Inside a plate reader, a flat aluminium deck 382 mm wide carries reagent bottles, and an upright 4 mm thick bulkhead across the full width parts them from the mains electronics. The bulkhead's lower edge stands 2 mm above the deck. Design the piece that closes this gap against spilt water, reagent and 70% ethanol. The bulkhead is lowered from above and may land 1 mm forward or back of its place; the deck gets warm, up to about 45 °C. Yearly need: 300.

A 2 mm gap under a long sheet edge varies along its length, so the filler has to be soft. I cut a strip of soft closed-cell EPDM foam 3 mm thick. Open-cell foam would soak up a spill and pass it under the bulkhead to the mains side; EPDM stands water, 70% ethanol and 45 °C. The bulkhead squeezes it to 2 mm, which is 33%: enough to follow an uneven edge without pushing the bulkhead up.

The strip is 382 mm long, the full width of the deck, so no liquid can run round an end on the deck itself. It is 8 mm wide under a 4 mm edge. That leaves 2 mm of foam on each side, so the edge still lands fully on foam when it is 1 mm out of place.

The strip is glued to the deck before the bulkhead comes down, so it cannot roll or shift. Its corners have a 1 mm radius. A flat strip like this needs only a simple cutting die.

CAD program (FreeCAD, mm):

```python
"""Bulkhead seal. Keeps what is spilt on the deck from the electronics.

Drawn in its place in the reader: the deck's top is at z = 190, the bulkhead's front face at y = 75.
"""

import FreeCAD as App
import Part
from FreeCAD import Vector

DECK_Z = 190
ROOM_X = 183
SIDE_T = 8
BOX_X = ROOM_X + SIDE_T
SEAL_W = 4
SEAL_T = 3
PLATE_T = 4
BULK_Y = 75
w = 2 * BOX_X
h = 2 * SEAL_W
radius = 1

corner = Vector(-w / 2, BULK_Y + PLATE_T / 2 - h / 2, DECK_Z)
seal = Part.makeBox(w, h, SEAL_T, corner)
upright = [e for e in seal.Edges if abs(e.BoundBox.ZLength - SEAL_T) < 0.01]
result = seal.makeFillet(radius, upright)

Part.show(result)
```
